A hand-held grater has a handle of two parallel wires. This piece gives the palm a surface, ties the wires together and holds the hopper's catch.

Datum: drum axis, x forward, z up from the handle; mm.
- Wires: Ø4.5, at y ±9.5, z 6.5, straight from x −160 to −35.3, then spreading.
- Catch: a springy leaf 12 wide with a 6.8 eye. It needs a stud 2 high, centred at x −25.3, z 0.9 on a face that hangs 75° down from the handle. The stud points toward the tail. The eye must ride off it when the hopper is pulled open.
- The drum's teeth sweep a radius of 20.8 about the datum.
- The palm presses with up to 200 N, centred near x −93.
- Washed daily in a dishwasher; bare hands hold it.
- Quantity: 200,000 a year.

The palm needs a smooth, wide face, and the wires need tying along their length. One 0.8 mm sheet of 304 does both. A progressive die pierces and forms it, and its long edges are closed 250° round the wires over 118.5 mm, which makes the handle about 25 mm wide with no sharp edge outside.

A rib 1.2 mm deep and 93 mm long at its floor stiffens the flat between the wires. The plate stops gripping at x −35.5, just before the wires spread.

The front runs on as a 21 mm wide bar lying on the wires, then turns down 75° into a nose that narrows to 9 mm. The stud is a pip pressed from the nose, 2 mm high, 6 mm across at its foot and 2 mm at its top. Those sizes give 45° flanks, so a pull lifts the eye off. The nose ends about 2.7 mm clear of the teeth.

The model, in FreeCAD:

```python
"""Handle plate."""

import FreeCAD as App
import Part
from FreeCAD import Vector

WIRE_D = 4.5
LEG_Y = 9.5
LEG_Z = 6.5
HANDLE_T, HANDLE_FROM, HANDLE_TO, WRAP_TO, WRAP = 0.8, -154, -28, -35.5, 250
NOTCH_L, WINDOW_W, WINDOW_FROM, WINDOW_TO, BAR_W = 2.5, 14, -40, -30, 21  # the bar is wide enough to lie on the legs
RIB_X, RIB_L, RIB_W, RIB_H = -95, 93, 2.5, 1.2  # of one width from end to end
KEEPER_W, KEEPER_L, KEEPER_R, KEEPER_BEND = 9, 12.5, 0.8, 75  # the plate's nose, turned down along the catch
PIP_AT, PIP_D, PIP_H = 7.5, 2, 2  # pressed from the keeper, with flanks at 45 degrees
CATCH_CORNER = 1.5
HANDLE_Z = LEG_Z + WIRE_D / 2

X, Y, Z = Vector(1, 0, 0), Vector(0, 1, 0), Vector(0, 0, 1)


def polygon_face(points):
    return Part.Face(Part.makePolygon(points + points[:1]))


def upright_edges(shape):
    return [e for e in shape.Edges if abs(e.tangentAt(e.FirstParameter).z) > 0.99]


def sheet(x_from, x_to, width):
    return Part.makeBox(x_to - x_from, width, HANDLE_T, Vector(x_from, -width / 2, HANDLE_Z))


def handle_flat():
    """The flat of the handle plate between its two wrapped edges."""
    flat = sheet(HANDLE_FROM, WRAP_TO, 2 * LEG_Y)
    bar = sheet(WRAP_TO, HANDLE_TO, BAR_W)
    notch = sheet(HANDLE_FROM - NOTCH_L, HANDLE_FROM + NOTCH_L, WINDOW_W)
    notch = notch.makeFillet(HANDLE_T, upright_edges(notch))
    window = sheet(WINDOW_FROM, WINDOW_TO, WINDOW_W)
    window = window.makeFillet(HANDLE_T, upright_edges(window))
    return flat.fuse(bar).cut(notch).cut(window)


def rib(level):
    top = HANDLE_Z + level
    bottom = top - RIB_H
    r_bottom, r_top = RIB_W / 2, RIB_W / 2 + RIB_H
    straight = RIB_L - RIB_W
    start = RIB_X - straight / 2
    middle = polygon_face([
        Vector(start, -r_bottom, bottom),
        Vector(start, r_bottom, bottom),
        Vector(start, r_top, top),
        Vector(start, -r_top, top),
    ]).extrude(Vector(straight, 0, 0))
    centre = Vector(RIB_X + straight / 2, 0, bottom)
    end = Part.makeCone(r_bottom, r_top, RIB_H, centre, Z, 180).rotated(centre, Z, -90)
    other_end = end.rotated(Vector(RIB_X, 0, 0), Z, 180)
    return middle.multiFuse([end, other_end]).removeSplitter()


def pip(level):
    return Part.makeCone(
        PIP_D / 2,
        PIP_D / 2 + PIP_H,
        PIP_H,
        Vector(HANDLE_TO + PIP_AT, 0, HANDLE_Z + level - PIP_H),
    )


plate = handle_flat().fuse(rib(0)).cut(rib(HANDLE_T))

# edges round the legs
edge = polygon_face([
    Vector(HANDLE_FROM, LEG_Y, HANDLE_Z),
    Vector(HANDLE_FROM, LEG_Y, HANDLE_Z + HANDLE_T),
    Vector(WRAP_TO, LEG_Y, HANDLE_Z + HANDLE_T),
    Vector(WRAP_TO, LEG_Y, HANDLE_Z),
]).revolve(Vector(0, LEG_Y, LEG_Z), -X, WRAP)
plate = plate.fuse(edge).fuse(edge.mirror(Vector(0, 0, 0), Y))

# keeper, made flat and then turned down about the axis of the bend
bend_axis = Vector(HANDLE_TO, 0, HANDLE_Z - KEEPER_R)
bend = polygon_face([
    Vector(HANDLE_TO, -BAR_W / 2, HANDLE_Z),
    Vector(HANDLE_TO, BAR_W / 2, HANDLE_Z),
    Vector(HANDLE_TO, BAR_W / 2, HANDLE_Z + HANDLE_T),
    Vector(HANDLE_TO, -BAR_W / 2, HANDLE_Z + HANDLE_T),
]).revolve(bend_axis, Y, KEEPER_BEND)
keeper = polygon_face([
    Vector(HANDLE_TO, -BAR_W / 2, HANDLE_Z),
    Vector(HANDLE_TO + KEEPER_L, -KEEPER_W / 2, HANDLE_Z),
    Vector(HANDLE_TO + KEEPER_L, KEEPER_W / 2, HANDLE_Z),
    Vector(HANDLE_TO, BAR_W / 2, HANDLE_Z),
]).extrude(Vector(0, 0, HANDLE_T))
corners = [e for e in upright_edges(keeper) if e.CenterOfMass.x > HANDLE_TO + KEEPER_L / 2]
keeper = keeper.makeFillet(CATCH_CORNER, corners)
keeper = keeper.fuse(pip(0)).cut(pip(HANDLE_T))
keeper = keeper.rotated(bend_axis, Y, KEEPER_BEND)
plate = plate.fuse(bend).fuse(keeper)

result = plate.removeSplitter()
Part.show(result)
```
